Each ball launcher has two small gearmotors, one turning a plastic feed rotor and one a plastic pinion, and this part passes the torque, 0.45 N m at peak and in both directions, from shaft to plastic. The shaft is 4 mm across and 12 mm long from the gearbox's mounting face, with a flat 1.5 mm from its axis along the last 8 mm. The plastic bodies are 13.6 and 14.9 mm across, can overlap the part by 6 mm, and are held on by a screw in the shaft's end; at 40,000 a year, their sockets will be made to suit.

Plastic straight on the D-shaft would fail. The flat is 2.65 mm wide and turns the part through one half of it: 450 N mm / 0.88 mm = 511 N on 1.32 × 8 mm, which is 48 MPa on average and about double at the edge. Acetal yields at about 65 MPa.

A steel sleeve takes that pressure and spreads it. Its outside is a hexagon, 8 mm across flats. Over 6 mm of depth the same torque presses the plastic with only about 7 MPa at the worst edge, and a 13.6 mm body keeps some 2 mm of wall at the corners.

The section is the same all along its 8 mm, the length of the shaft's flat. That suits pressing from powder round a D-shaped core rod and sintering, with no machining. The bore has 0.04 mm of play, so it slides on by hand. One part serves both motors.

CAD program (CadQuery, mm):

```python
"""Drive hub. Takes a gearmotor's torque off its 4 mm D-shaft in steel, and gives it to the rotor or the pinion on six flats"""

import math

import cadquery as cq

OUTPUT_D = 4
OUTPUT_FLAT = 1.5
DRIVE_AF = 8
DRIVE_L = 8

bore = (
    cq.Workplane("XY")
    .circle(OUTPUT_D / 2 + 0.02)
    .extrude(DRIVE_L)
    .cut(
        cq.Workplane("XY")
        .center(OUTPUT_FLAT + 1.02, 0)
        .rect(2, OUTPUT_D)
        .extrude(DRIVE_L)
    )
)

hub = (
    cq.Workplane("XY")
    .polygon(6, DRIVE_AF / math.cos(math.pi / 6))
    .extrude(DRIVE_L)
    .cut(bore)
)

result = hub
```
